- Passes torque from a gearbox shaft into one ear of a crawler's lifting arm. Two per crawler, 300 a year.
- Datum: the shaft's axis and the ear's inner face.
- The shaft ends flush with that face, in a square 9.92 across and 8 long.
- The ear has a 6.05 mm hole for a dowel at 23 mm from the axis, and a 4.5 mm hole for an M4 screw at 31.4 mm, on one line from the axis. Two flats of the square are parallel to that line.
- The gearbox wall is 4.5 mm from the ear. Round the shaft it has a recess 30 across and 6 deep.
- Worst torque: 18.5 N m, held still.
- The dowel must be removable from outside the arm. It is 6.02 mm across, with an M4 thread through it for a screw to draw it by.
- Sewage and grit.

There is only 4.5 mm between ear and gearbox, but the square needs more length than that to bear on. So the crank is a 4 mm plate with a 4 mm hub, 20 mm across, that dips into the gearbox's recess. Together they use the whole 8 mm of the square, and the plate keeps 0.5 mm off the wall.

It is milled from 304 stainless, as the step rules out a plain laser blank, and the square is broached. The hub leaves 2.9 mm of metal at the square's corners.

The dowel carries 18.5 / 0.023 = 0.8 kN. The 12 mm wide arm of the crank bends at no more than 109 MPa beside the hub, where a 15 mm fillet widens it further. The dowel is a press fit here; the M4 screw beyond it only holds the ear flat against the plate.

The part in build123d (millimetres):

```python
"""Lift crank."""

from functools import cache
from math import hypot
from build123d import *

Z = Vector(0, 0, 1)
CRANK_T = 4
CRANK_HUB = 4
CRANK_EYE = 20
CRANK_SCREW = (-31, 5)
CRANK_L = hypot(*CRANK_SCREW)
CRANK_PIN_R = 23
CRANK_PIN_D = 6


def on(at, z, x=None):
    """The place with its origin at a point and its z along a direction."""
    return Location(Plane(origin=at, z_dir=z, x_dir=x))


def drill(points, out, d, depth, lead=0.0):
    """Holes that open toward out, with a 45 degree lead-in."""
    with Locations(*[on(p, out) for p in points]):
        Cylinder(d / 2, depth, align=(Align.CENTER, Align.CENTER, Align.MAX), mode=Mode.SUBTRACT)
        if lead:
            Cone(d / 2, d / 2 + lead, lead, align=(Align.CENTER, Align.CENTER, Align.MAX), mode=Mode.SUBTRACT)


def outline(corners):
    """A flat face from (x, y, corner radius)."""
    with BuildSketch() as shape:
        with BuildLine():
            Polyline(*[c[:2] for c in corners], close=True)
        make_face()
        for x, y, r in (c for c in corners if len(c) > 2 and c[2]):
            fillet(shape.vertices().sort_by_distance((x, y, 0))[0], r)
    return shape.sketch


def pad(shape, plane, start, end, mode=Mode.ADD):
    """Extrudes a flat shape between two levels of a plane."""
    extrude(plane.offset(start) * shape, end - start, dir=plane.z_dir, mode=mode)


def pocket(shape, plane, start, end):
    pad(shape, plane, start, end, Mode.SUBTRACT)


def panel(x0, x1, y0, y1, r=0):
    return outline([(x0, y0, r), (x1, y0, r), (x1, y1, r), (x0, y1, r)])


def square(across):
    return panel(-across / 2, across / 2, -across / 2, across / 2)


SHAFT_SQUARE = 10


def crank_outline():
    with BuildSketch() as shape:
        SlotCenterPoint((CRANK_L / 2, 0), (CRANK_L, 0), 12)
        Circle(CRANK_EYE / 2)
        fillet(shape.vertices().filter_by(lambda v: 1 < v.X < 12 and abs(v.Y) > 1), 15)
    return shape.sketch


@cache
def make_lift_crank():
    """Takes the shaft's torque into the arm by a dowel, inside each rear ear; the screw only holds it flat.

    z lies on the shaft's axis and points to the ear, whose inner face is at z = CRANK_T; x points to the dowel.
    """
    with BuildPart() as part:
        pad(crank_outline(), Plane.XY, 0, CRANK_T)
        pad(ring_path(CRANK_EYE), Plane.XY, -CRANK_HUB, 0)
        pocket(square(SHAFT_SQUARE), Plane.XY, -CRANK_HUB, CRANK_T)
        drill([(CRANK_PIN_R, 0, CRANK_T)], Z, CRANK_PIN_D, CRANK_T)
        drill([(CRANK_L, 0, CRANK_T)], Z, 4, CRANK_T)
    return part.part


def ring_path(d):
    with BuildSketch() as shape:
        Circle(d / 2)
    return shape.sketch


result = make_lift_crank()
```
